Drivers should see at a glance whether a car charger is working. Its LEDs sit on a circuit board inside a sealed black polycarbonate shell. Design the part that brings their light out and carries that board.

The datum is the shell's flat inner face, at the centre of its light slot.

- **Shell:** 2.2 mm thick. The slot is 3.3 x 60.6 mm at the inner face and upright. Rain can reach it from outside, and the shell must stay IP54.
- **Window:** a 2 x 60 mm slit in the outer cover, straight in front of the slot.
- **Board:** its front face lies 9.5 mm behind the datum. It is 1.6 mm thick, with 3.2 mm holes at ±24 mm across and ±28 mm up. The LEDs stand in line with the slot and are less than 2 mm high.
- **Keep free:** a touch sensor, 12 mm in diameter, is stuck to the same face 40 mm above the centre.
- **Temperature:** -30 °C outside, to about 85 °C inside.
- **Needed:** 100,000 a year.

Light has to leave the shell where water must not enter. A clear plate welded over the slot from inside does both without a gasket. I mould it in clear polycarbonate, which welds to the shell's own material, in a polished tool.

The plate is 58 x 67 mm and 2 mm thick. It overlaps the ends of the slot by about 3 mm for the weld, and its upper edge stops 0.5 mm short of the touch sensor.

A bar, 3 x 60 mm, runs through the plate. In front it stands in the slot and ends flush with the shell's outer face, close behind the window. At the back it reaches to 2 mm from the board, which leaves room for the LEDs and little distance for their light to stray.

Four posts set the board's distance of 9.5 mm. They take 2.9 x 9.5 mm tapping screws, which enter 7.9 mm. The holes are 8.4 mm deep and stop 1.1 mm before the front face, so no screw opens a way for water.

The model, in FreeCAD:

```python
"""Light guide."""

import math

import FreeCAD as App
import Part
from FreeCAD import Vector

DRAFT = 0.6
SMALL_PILOT = 2.4
SLIT_L = 60
SHELL = 2.2
GUIDE_H = 9.5
CONTROL_SCREWS = [(s * 24, v) for s in (-1, 1) for v in (-28, 28)]


def disc(d, start, end, at):
    """Extrudes the disc from one height to another, narrowing by the draft, at each place."""
    h = abs(end - start)
    direction = Vector(0, 0, 1 if end > start else -1)
    r_end = d / 2 - h * math.tan(math.radians(DRAFT))
    return [Part.makeCone(d / 2, r_end, h, Vector(x, y, start), direction) for x, y in at]


def slot(w, length, z):
    r = w / 2
    y = length / 2 - r
    return Part.Wire([
        Part.LineSegment(Vector(r, -y, z), Vector(r, y, z)).toShape(),
        Part.Arc(Vector(r, y, z), Vector(0, y + r, z), Vector(-r, y, z)).toShape(),
        Part.LineSegment(Vector(-r, y, z), Vector(-r, -y, z)).toShape(),
        Part.Arc(Vector(-r, -y, z), Vector(0, -y - r, z), Vector(r, -y, z)).toShape(),
    ])


plate = Part.makeBox(58, SLIT_L + 7, 2, Vector(-29, -(SLIT_L + 7) / 2, -2))
plate = plate.makeFillet(5, [e for e in plate.Edges if e.BoundBox.ZLength > 1])

slit = Part.Face(slot(3, SLIT_L, 0)).extrude(Vector(0, 0, SHELL))

inset = (GUIDE_H - 4) * math.tan(math.radians(DRAFT))
guide = Part.makeLoft(
    [slot(3 - 2 * inset, SLIT_L - 2 * inset, 2 - GUIDE_H), slot(3, SLIT_L, -2)], True, True
)

bosses = disc(6.2, -2, -GUIDE_H, CONTROL_SCREWS)
pilots = disc(SMALL_PILOT, -GUIDE_H, -1.1, CONTROL_SCREWS)

body = plate.multiFuse([slit, guide] + bosses).removeSplitter()
result = body.cut(Part.makeCompound(pilots))
Part.show(result)
```
